Carries 3 W from a computer chip to the side wall of its aluminium case. Datum: the chip's centre, on the module's upper surface; y runs towards the wall.

- Chip 15 x 15 mm, 1.2 mm high, covered by a 1 mm soft pad that should be squeezed by 0.2 mm.
- A memory chip, 1 mm high, lies from y = 10 to 18 and must not be touched.
- Threaded M2.5 pillars stand below the module at y = ±23.
- The wall's inner face is at y = 49. It has a 3.4 mm hole, 4 mm above the datum, and is 2 mm thick.
- Within 5 mm of the wall, a rib begins 9.6 mm above the datum.
- Module and cooling slide into the case together, along the wall, on a tray: a board with 0.4 mm of play on each side in the case's grooves.
- At most 10 K lost between chip and wall, not counting the pad and the joint at the wall.

The heat has 49 mm to travel, so the part is a solid bar, 15 mm wide like the chip and 8 mm high to pass under the rib. It is sawn from 6061 and milled. At 3 W the drop is about 8 K: 3.8 K over the thinned part and 4.5 K over the rest.

The underside has a recess 2.0 mm deep and 38 mm long. That depth is the chip plus the squeezed pad, 1.2 + 0.8 mm, so the feet set the squeeze however hard the screws are tightened. It also clears the memory by 1 mm.

Two 2.9 mm holes take the screws into the pillars. These are tight before the tray goes in, so bar and module move the last bit to the wall together, by the tray's play in its grooves, and one M3 screw in the bar's end draws it tight. The end's upright corners are chamfered 1 mm so that it slides in without catching. The metal is left bare.

The part in FreeCAD (millimetres):

```python
"""Heat block. A bar that bridges the chip, at its origin, and is screwed down onto the pad before the tray goes in.

Its far end slides along the case's side wall, and one screw then draws it tight against it."""

from math import radians, tan
import FreeCAD as App
import Part
from FreeCAD import Vector

M25_CLEAR = 2.9
BOX_W = 108
SIDE_WALL = 2
CHIP_AT = (40, 3)
CHIP = 15
CHIP_H = 1.2
PAD_T = 1
PAD_SQUEEZE = 0.2
BLOCK_H, BLOCK_SPAN, BLOCK_FOOT, BLOCK_TAP, BLOCK_DRILL = 8, 46, 8, 5.5, 7
BLOCK_ENDS = (-(BLOCK_SPAN + BLOCK_FOOT) / 2, BOX_W / 2 - SIDE_WALL - CHIP_AT[1])
BLOCK_RECESS = CHIP_H + PAD_T - PAD_SQUEEZE


def point(d):
    """Height of a 118 degree drill's point."""
    return d / 2 / tan(radians(59))


core = 2.5  # M3
block = Part.makeBox(CHIP, BLOCK_ENDS[1] - BLOCK_ENDS[0], BLOCK_H, Vector(-CHIP / 2, BLOCK_ENDS[0], 0))
recess_l = BLOCK_SPAN - BLOCK_FOOT
block = block.cut(Part.makeBox(CHIP, recess_l, BLOCK_RECESS, Vector(-CHIP / 2, -recess_l / 2, 0)))
corners = [
    e for e in block.Edges
    if abs(e.CenterOfMass.y - BLOCK_ENDS[1]) < 0.01 and abs(abs(e.CenterOfMass.x) - CHIP / 2) < 0.01
]
block = block.makeChamfer(1, corners)
for y in (-BLOCK_SPAN / 2, BLOCK_SPAN / 2):
    block = block.cut(Part.makeCylinder(M25_CLEAR / 2, BLOCK_H, Vector(0, y, 0)))

end = Vector(0, BLOCK_ENDS[1], BLOCK_H / 2)
inward = Vector(0, -1, 0)
block = block.cut(Part.makeCylinder(1.5, BLOCK_TAP, end, inward))
block = block.cut(Part.makeCylinder(core / 2, BLOCK_DRILL, end, inward))
block = block.cut(Part.makeCone(core / 2, 0, point(core), end + inward * BLOCK_DRILL, inward))

result = block
Part.show(result)
```
